Two equal spur gears in a robot's wrist have to turn the same way, but stand too far apart to mesh. Design the gear between them.

- The two gears: module 1.5, 32 teeth, 20° pressure angle, with teeth from 1 to 14 mm above the housing.
- Its own axis is 52.5 mm from each of theirs.
- It turns on a ball bearing of 12 × 28 × 8 mm, whose inner ring sits on a fixed pin from 3.5 to 11.5 mm above the housing.
- Tooth force up to 540 N, in both directions; 7.5 m/s at the pitch line.
- Play in this train shows at the tool, so keep it small.
- Greased only at services, in a closed room. A thousand a year are needed.

The centre distance settles the teeth: 52.5 − 24 leaves a pitch radius of 28.5 mm, which is 38 teeth of module 1.5. The gear is 12 mm wide and stands from 1.5 to 13.5 mm, inside the width of its mates, so small errors in height don't shorten the contact.

Each tooth is loaded on both flanks in every turn. The bending stress is about 540/(12 × 1.5 × 0.38) = 79 MPa. That is modest, but the flanks also have to resist wear at 7.5 m/s, so I use 16MnCr5, hobbed and case-hardened. The teeth are thinned by only 0.04 mm.

The outer ring turns with the gear, so it is pressed into a bore of 27.98 mm. That bore is ground after hardening, which would otherwise leave it out of true. A lip, 24 mm inside, narrows its upper end and stops the ring. Between bore and tooth roots 12.6 mm of solid rim remains, so I add no web or holes.

The model, in CadQuery:

```python
"""Idler. Its lower face is on z = 0, which lies 1.5 mm above the housing."""

import math
import cadquery as cq

LEAD_IN = 0.5
SEAT = 0.01

# Involute teeth of 20 degrees, the first on +x. Each is thinned by backlash.
MODULE, COUNT, START, END, BACKLASH = 1.5, 38, 0, 12, 0.04
PITCH_R = MODULE * COUNT / 2
TIP_D = MODULE * (COUNT + 2)

# 6001 bearing
BEARING_OUTSIDE, BEARING_WIDTH = 28, 8
TIGHT_SEAT = BEARING_OUTSIDE - 2 * SEAT  # The bore that the outer ring is pressed into, N7.
SEAT_END = BEARING_WIDTH + 2
SHOULDER_D = 24


def polar(radius, angle):
    return radius * math.cos(math.radians(angle)), radius * math.sin(math.radians(angle))


def involute(radius):
    a = math.acos(min(PITCH_R * math.cos(math.radians(20)) / radius, 1))
    return math.tan(a) - a


def flank(height):
    """Half the tooth's thickness, as an angle, at a height over the pitch circle."""
    return math.degrees(
        (math.pi * MODULE / 2 - BACKLASH) / (2 * PITCH_R) + involute(PITCH_R) - involute(PITCH_R + height)
    )


# The turned blank, with its edges chamfered
tip_r, seat_r, shoulder_r = TIP_D / 2, TIGHT_SEAT / 2, SHOULDER_D / 2
gear = (
    cq.Workplane("XZ")
    .polyline([
        (tip_r - LEAD_IN, START),
        (tip_r, START + LEAD_IN),
        (tip_r, END - LEAD_IN),
        (tip_r - LEAD_IN, END),
        (shoulder_r + LEAD_IN, END),
        (shoulder_r, END - LEAD_IN),
        (shoulder_r, SEAT_END + LEAD_IN),
        (shoulder_r + LEAD_IN, SEAT_END),
        (seat_r, SEAT_END),
        (seat_r, START + LEAD_IN),
        (seat_r + LEAD_IN, START),
    ])
    .close()
    .revolve(360, (0, 0, 0), (0, 1, 0))
)

# The gaps between the teeth
pitch = 360 / COUNT
heights = (-1.25 * MODULE, -0.5 * MODULE, 0.3 * MODULE, MODULE + 0.25)
left = [polar(PITCH_R + h, flank(h)) for h in heights]
right = [polar(PITCH_R + h, pitch - flank(h)) for h in heights]
gap = (
    cq.Workplane("XY", origin=(0, 0, START - 1))
    .moveTo(*left[0])
    .lineTo(*left[1])
    .threePointArc(left[2], left[3])
    .lineTo(*right[3])
    .threePointArc(right[2], right[1])
    .lineTo(*right[0])
    .close()
    .extrude(END - START + 2)
)
gaps = cq.Compound.makeCompound(
    [gap.val().rotate(cq.Vector(0, 0, 0), cq.Vector(0, 0, 1), k * pitch) for k in range(COUNT)]
)

result = gear.cut(cq.Workplane(obj=gaps))
```
